Every load in a powered prosthetic hand passes through this frame. Datum: wrist axis, x to the little finger, y to the back, z to the fingertips.
- Wrist: a plate at z = 7, four M3 screws at x ±12.7, y ±8.7. A cable and plug need a 14 mm way.
- Fingers seat on y = -2 over a 2 mm nylon mount, each with an M3 screw from the front at (x, z) = (-28.5, 63), (-7.5, 64.5), (11.5, 60.5), (29, 57.5), and an M2 screw from behind, 6.5 mm higher.
- Thumb: a 3 mm pin along z at x = -9, y = -11, held below z = 24.9. Its bracket sits on y = -2 with 2 mm dowels at (-9, 54.8) and (-19.5, 54.8), and M2 screws from behind at (-18, 62) and (-24, 54.3).
- The thumb's drive, 11.8 mm in diameter, lies along x at y = -2, z = 45.5. The plug in its far end seats on y = 2.5, with an M2.5 screw from the front at x = 32.
- Circuit board: face at y = 8.5, M2 screws at x -15.5 and 19.5, z 29.5 and 55.5.
- Motor leads: the thumb's two pairs pass through grommets in 6 mm holes at (-8.8, 31.8) and (12.8, 31.8), in a 1.5 mm panel. Each finger's pair passes through a 3.5 mm rubber bush, 5 mm beside its M3 screw toward the little finger and 8 mm higher.
- Covers: M2 screws from behind at (-26.5, 47), (29.5, 34), (-21.5, 21.5) and (25, 15.5), on y = 6.5; from the front at (1, 28.5), on y = -14, and at (16, 12.3), on y = -12.
- Load: 20 N, 175 mm above the wrist.
- 200 a year.

Fingers, thumb pin and wrist must stay true to each other, so they share one piece, milled from 7075. At 200 a year a casting would need a tool and would still be machined on all these faces.

The body is a plate from y = -2 to 6.5. Its full 8.5 mm stands behind the finger screws, where threads need depth. Elsewhere pockets leave a 2.5 mm web. At the lead holes, 32 mm above the wrist, the load makes 2.9 N m; even if the ribs are ignored, the web there stays under 70 MPa.

A trough 12.5 mm wide takes the thumb's drive. A foot 39 x 24 mm spreads the four wrist screws, and the cable's way turns out through a window in the back. From the foot rises a boss 5.8 mm wide for the thumb's pin. Its bore is relieved over the lowest 10 mm, so the pin pushes in easily and is held only over the upper 7.9 mm, next to the thumb. Four small bosses lift the board 2 mm off the plate.

The model, in CadQuery:

```python
"""Chassis."""

import math
import cadquery as cq

SCREWS = {1.6: (0.35, 1.8, 1.25, 2.9), 2: (0.4, 2.4, 1.6, 4.4), 2.5: (0.45, 2.9, 2.05, 5), 3: (0.5, 3.4, 2.5, 6), 4: (0.7, 4.5, 3.3, 8)}
LEAD_IN = 0.3
KNUCKLES = {"index": (-28.5, 85), "middle": (-7.5, 86.5), "ring": (11.5, 82.5), "little": (29, 79.5)}  # x, z
PIN_SEAT = 3.02
MODULE = 0.6
TEETH = 19
WORM_D = 6.6
PITCH_R = MODULE * TEETH / 2
CENTRES = PITCH_R + WORM_D / 2
BUSH, BUSH_X, BUSH_Z, BUSH_PROUD, LOOP_FLOOR = (3.5, 1, 3), 5, -14, 1, -18  # d, bore, length; it grips the leads in the chassis, behind their loop
CARRIER_SCREW_Z = -22
CARRIER_STAY_Z = -15.5
MID_R = 1.65
SWING = (-9, -11, 45.5)  # on the swing's axis, in the middle of its lugs
HOUSING_END = 37
PLUG_FLATS = (-3.5, 4.5)
PLUG_SCREW_Z = 4
PLATFORM_LOW = 25
EAR_PLAY = 0.1
SWING_RELIEF = (3.2, 10)
STOP_PIN_D = 2
STOP_PIN_SEAT = 2.02
BRACKET_SCREWS = [(-18, 62), (-24, 54.3)]
BRACKET_DOWELS, DOWEL_L, DOWEL_ROOM = [(SWING[0], 54.8), (-19.5, 54.8)], 6, 0.3  # they line up the swing's bores and take the stop's load
PLATE_H = 7
CHASSIS_FRONT = -2
CHASSIS_BACK = 6.5
WEB_Y = 4
CHASSIS = [(-20, PLATE_H), (20, PLATE_H), (29.5, 18, 6), (35.5, 36, 6), (37, 67.5, 1), (22, 67.5, 6), (17, 70.5, 3), (4, 70.5, 6), (-2, 74.5, 3),
           (-14, 74.5, 4), (-22, 73, 6), (-33, 73, 3), (-33, 55, 6), (-25, 18, 6)]
FOOT, FOOT_TOP = (-19.5, 19.5, -12, 12), 15.5
TROUGH, PLUG_PAD_X, CHASSIS_POCKETS = (-20, 39.3, 51.8), 28.3, [(7.5, 25, 26.5, 36.5), (-22, -4, 26.5, 36.5)]
BOSS_R, POST_R, POST_Y, POCKET_R = 2.9, 2.7, -14, 2.5
CABLE_D, CABLE_WINDOW = 14, (-7.5, 7.5, FOOT_TOP, 24)  # the wrist harness passes with its plug on
LEAD_HOLES = [(-8.8, 31.8), (12.8, 31.8)]
GROMMET_HOLE = 6
GROMMET_PANEL = 1.5
GROMMET_SPOT_D = 9.3
STAY_SINK = 4.5
BOARD_Y = 8.5
BOARD_BOSS_D = 4.6
BOARD_SCREWS = [(x, z) for x in (-15.5, 19.5) for z in (29.5, 55.5)]
POST_SCREW = (1, 28.5, POST_Y, -16.8)
FOOT_SCREW = (16, 12.3, FOOT[2], -14.5)
BACK_SCREWS = [(-26.5, 47), (29.5, 34), (-21.5, 21.5), (25, 15.5)]
FLANGE_SCREWS = [(x, y) for x in (-12.7, 12.7) for y in (-8.7, 8.7)]


def outline(corners, y0, y1):
    """A plate from y0 to y1 with the corners (x, z) or (x, z, radius)."""
    body = cq.Workplane("XZ", origin=(0, y0, 0)).polyline([c[:2] for c in corners]).close().extrude(y0 - y1)
    for a, b, *r in corners:
        if r:
            body = body.edges(cq.selectors.NearestToPointSelector((a, (y0 + y1) / 2, b))).fillet(r[0])
    return body


def window(a0, a1, b0, b1, y0, y1, r=0):
    """A block over (x, z) from y0 to y1, its corners rounded by r."""
    body = cq.Workplane("XY").box(a1 - a0, y1 - y0, b1 - b0, centered=False).translate((a0, y0, b0))
    return body.edges("|Y").fillet(r) if r else body


def discs(places, d, y0, y1):
    """Round bars at the places (x, z) from y0 to y1."""
    return cq.Workplane("XZ", origin=(0, y0, 0)).pushPoints(places).circle(d / 2).extrude(y0 - y1)


def turned(profile, at, way):
    """Revolves a profile (radius, depth) about the line from a point."""
    shape = cq.Workplane("XZ").polyline(profile).close().revolve(360, (0, 0, 0), (0, 1, 0))
    return cq.Workplane(obj=shape.val().moved(cq.Plane(at, (1, 0, 0), way).location))


def hole(at, way, d, depth, sunk=0):
    """A flat-bottomed or through hole from a point, with a 90 degree mouth of diameter sunk."""
    mouth = [(sunk / 2, 0), (d / 2, (sunk - d) / 2)] if sunk else [(d / 2, 0)]
    return turned([(0, 0), *mouth, (d / 2, depth), (0, depth)], at, way)


def drill_depth(size, depth):
    """A blind thread is drilled two pitches deeper."""
    return depth + 2 * SCREWS[size][0]


def tapped(at, way, size, depth):
    """A blind thread in its drilled hole."""
    core, deep = SCREWS[size][2] / 2, drill_depth(size, depth)
    return turned([(0, 0), (size / 2, 0), (size / 2, depth), (core, depth), (core, deep), (0, deep + core * math.tan(math.radians(20)))], at, way)


FAR = 100
DOWEL_DEPTH = DOWEL_L / 2 + DOWEL_ROOM
PLUG_SCREW = (SWING[0] + HOUSING_END + PLUG_SCREW_Z, SWING[2])
PLUG_PAD_Y = SWING[1] + CENTRES + PLUG_FLATS[1]
CARRIER_SCREWS = [(x, z + CARRIER_SCREW_Z) for x, z in KNUCKLES.values()]
CARRIER_STAYS = [(x, z + CARRIER_STAY_Z) for x, z in KNUCKLES.values()]
BOSS_TOP = PLATFORM_LOW - EAR_PLAY
COVER_THREAD = 4.8
FLANGE_THREAD = 5.6
BUSH_Y, BUSH_FLOOR = CHASSIS_BACK + BUSH_PROUD - BUSH[2], BUSH_Z - BUSH[0] / 2


def lead_notch(x, floor, y0, y1):
    """A round-bottomed notch, open at the top."""
    return cq.Workplane("XZ", origin=(0, y0, 0)).center(x + BUSH_X, (floor + FAR) / 2).slot2D(FAR - floor, BUSH[0], 90).extrude(y0 - y1)


x, y, _ = SWING
chassis = (
    outline(CHASSIS, CHASSIS_FRONT, CHASSIS_BACK)
    .cut(window(TROUGH[0], FAR, *TROUGH[1:], -FAR, PLUG_PAD_Y, POCKET_R))  # the swing housing lies here
    .cut(window(TROUGH[0], PLUG_PAD_X, *TROUGH[1:], -FAR, WEB_Y, POCKET_R))
)
for pocket in CHASSIS_POCKETS:
    chassis = chassis.cut(window(*pocket, -FAR, WEB_Y, POCKET_R))

foot_front = outline([(FOOT[0], PLATE_H), (FOOT[1], PLATE_H), (FOOT[1], FOOT_TOP), (x + BOSS_R, FOOT_TOP, MID_R), (x + BOSS_R, BOSS_TOP), (x - BOSS_R, BOSS_TOP),
                      (x - BOSS_R, FOOT_TOP, MID_R), (FOOT[0], FOOT_TOP)], FOOT[2], CHASSIS_FRONT)
chassis = (
    chassis.union(window(*FOOT[:2], PLATE_H, FOOT_TOP, CHASSIS_FRONT, FOOT[3]))
    .union(foot_front)
    .union(window(x - BOSS_R, x + BOSS_R, PLATE_H, BOSS_TOP, y - BOSS_R, FOOT[2]))  # the swing's lower bearing
    .union(discs([POST_SCREW[:2]], 2 * POST_R, POST_Y, CHASSIS_FRONT))
    .union(discs(BOARD_SCREWS, BOARD_BOSS_D, CHASSIS_BACK, BOARD_Y))
    .cut(window(*CABLE_WINDOW, CHASSIS_FRONT - 1, FAR, POCKET_R))
)
for a, b in KNUCKLES.values():  # a notch for each finger's lead bush, and room for the loop in front of it
    chassis = chassis.cut(lead_notch(a, b + BUSH_FLOOR, CHASSIS_FRONT, FAR))
    chassis = chassis.cut(lead_notch(a, b + LOOP_FLOOR, CHASSIS_FRONT, BUSH_Y))

chassis = (
    chassis.cut(hole((0, 0, PLATE_H), (0, 0, 1), CABLE_D, FOOT_TOP + POCKET_R - PLATE_H))
    .cut(hole((x, y, PLATE_H), (0, 0, 1), PIN_SEAT, BOSS_TOP - PLATE_H))
    .cut(hole((x, y, PLATE_H), (0, 0, 1), *SWING_RELIEF, SWING_RELIEF[0] + 2 * LEAD_IN))
)
for a, b in BRACKET_DOWELS:
    chassis = chassis.cut(hole((a, CHASSIS_FRONT, b), (0, 1, 0), STOP_PIN_SEAT, DOWEL_DEPTH, STOP_PIN_D + 2 * LEAD_IN))
for place in FLANGE_SCREWS:
    chassis = chassis.cut(tapped((*place, PLATE_H), (0, 0, 1), 3, FLANGE_THREAD))
for size, places in ((3, CARRIER_SCREWS), (2.5, [PLUG_SCREW]), (2, BOARD_SCREWS + BACK_SCREWS), (SCREWS[2][1], CARRIER_STAYS + BRACKET_SCREWS), (GROMMET_HOLE, LEAD_HOLES)):
    chassis = chassis.cut(discs(places, size, CHASSIS_FRONT, BOARD_Y))
for places, sink in ((CARRIER_STAYS, STAY_SINK), (BRACKET_SCREWS, STAY_SINK - 2)):
    chassis = chassis.cut(discs(places, SCREWS[2][3], CHASSIS_BACK - sink, CHASSIS_BACK))
chassis = chassis.cut(discs(LEAD_HOLES, GROMMET_SPOT_D, WEB_Y + GROMMET_PANEL, FAR))
for a, b, face, _ in (POST_SCREW, FOOT_SCREW):
    chassis = chassis.cut(tapped((a, face, b), (0, 1, 0), 2, COVER_THREAD))

result = chassis
```
